- Guards the outlet of a pool cleaner's pump and takes the swirl out of its jet.
- The child's test finger, 8.6 mm across, must not reach the impeller.
- Datum: mouth plane of the pump's duct, on the shaft axis.
- The duct has a recess 6.5 mm deep and 73.1 mm across, with a keyway 5.3 mm wide.
- Ribs of the next piece stand 0.3 mm outside the mouth and keep the grille in.
- The shaft turns at 3,000 rpm. Its end is 3.3 mm inside the mouth, with a nut 5.5 mm across flats behind it.
- About 20 m³/h of pool water passes through, and the swirl can carry up to 0.32 N m.
- 40,000 a year.

The finger sets the gaps and the flow asks for thin bars. Rings at 8.6, 17.7 and 26.8 mm radius and an outer ring, each 1.3 mm thick, leave gaps of up to 7.8 mm inside. Draft opens them to 8.1 mm at the mouth, still under 8.6.

Eight radial vanes join the rings. They use the full 6.5 mm depth of the recess, because only length along the flow straightens a swirl. Its torque would turn the grille, so a 5 mm key on the rim enters the duct's keyway.

The shaft's end and nut reach into the grille's depth. The innermost ring therefore forms a cup round them, closed by a 1.3 mm disc at the mouth, 2 mm clear of the turning shaft.

It is moulded in ASA, which stands sun and chlorine. All bars outside the cup taper toward the mouth, so a plain two-part mould releases them, and the ribs outside make screws needless.

The cup's core must leave by the open end. With the taper of the other bars, the cup would be 15.9 mm across there against 16.2 mm under the disc: an undercut of 0.14 mm a side. Its inner wall therefore tapers the other way, from 15.9 mm at the open end to 15.6 mm under the disc. That keeps the wall 1.3 mm thick, and over 4 mm clear of the nut's corners all round.

The part in build123d (millimetres):

```python
"""Outlet grille. Its vanes straighten the jet, and its rings keep a child's finger (8.6 mm) from the impeller; the nozzle's ribs keep it in the duct.
z runs outward along the shaft from the pump's middle; the duct's mouth plane is at z = 155.5 (DUCT_TO)."""

import math
from build123d import *

DRAFT = 0.7
DUCT_TO = 155.5
GRILLE_R, GRILLE_L, GRILLE_T, GRILLE_RINGS, GRILLE_KEY = 36.4, 6.5, 1.3, (8.6, 17.7, 26.8), 5


def tan(degrees):
    return math.tan(math.radians(degrees))


def outline(points, plane=Plane.XY):
    """A polygon on a plane; a third number rounds that corner."""
    face = Face(Wire.make_polygon([p[:2] for p in points]))
    for x, y, r in (p for p in points if len(p) > 2):
        face = face.fillet_2d(r, [min(face.vertices(), key=lambda v: math.hypot(v.X - x, v.Y - y))])
    return plane * (face if face.normal_at().Z > 0 else -face)


def half_section(points):
    """Radius and height of a round piece."""
    return outline(points, Plane.XZ)


def oblong(x0, x1, y0, y1, plane=Plane.XY, r=0):
    return outline([(x, y, r) if r else (x, y) for x, y in ((x0, y0), (x1, y0), (x1, y1), (x0, y1))], plane)


def post(d, root, tip, draft=DRAFT):
    """A drafted boss or core pin, d across at its tip."""
    way = Plane((0, 0, root), z_dir=(0, 0, tip - root))
    return Solid.make_cone(d / 2 + abs(tip - root) * tan(draft), d / 2, abs(tip - root), way) if draft else Solid.make_cylinder(d / 2, abs(tip - root), way)


def block(x0, x1, y0, y1, root, tip, draft=DRAFT, r=0):
    """A drafted block with these sizes at its tip."""
    g = abs(tip - root) * tan(draft)
    return Solid.make_loft([oblong(x0 - g, x1 + g, y0 - g, y1 + g, Plane.XY.offset(root), r and r + g).outer_wire(), oblong(x0, x1, y0, y1, Plane.XY.offset(tip), r).outer_wire()], True)


low, t, lean = DUCT_TO - GRILLE_L, GRILLE_T, GRILLE_L * tan(1.5)
hub = GRILLE_RINGS[0]
with BuildPart() as grille:
    for r in (*GRILLE_RINGS, GRILLE_R - t / 2):
        slant = -lean if r == hub else lean      # the cup narrows toward its disc, so that its core leaves by the open end
        revolve(half_section([(r - t / 2, low), (r + t / 2, low), (r + t / 2 - lean, DUCT_TO), (r - t / 2 + slant, DUCT_TO)]), Axis.Z)
    add(post(2 * hub, DUCT_TO - t, DUCT_TO, 0))
    with PolarLocations(0, 8, 22.5):
        add(block(hub, GRILLE_R - t / 2, lean - t / 2, t / 2 - lean, low, DUCT_TO, 1.5))
    add(block(-GRILLE_KEY / 2, GRILLE_KEY / 2, GRILLE_R - t / 2, GRILLE_R + 1.1, low, DUCT_TO))

result = grille.part
```
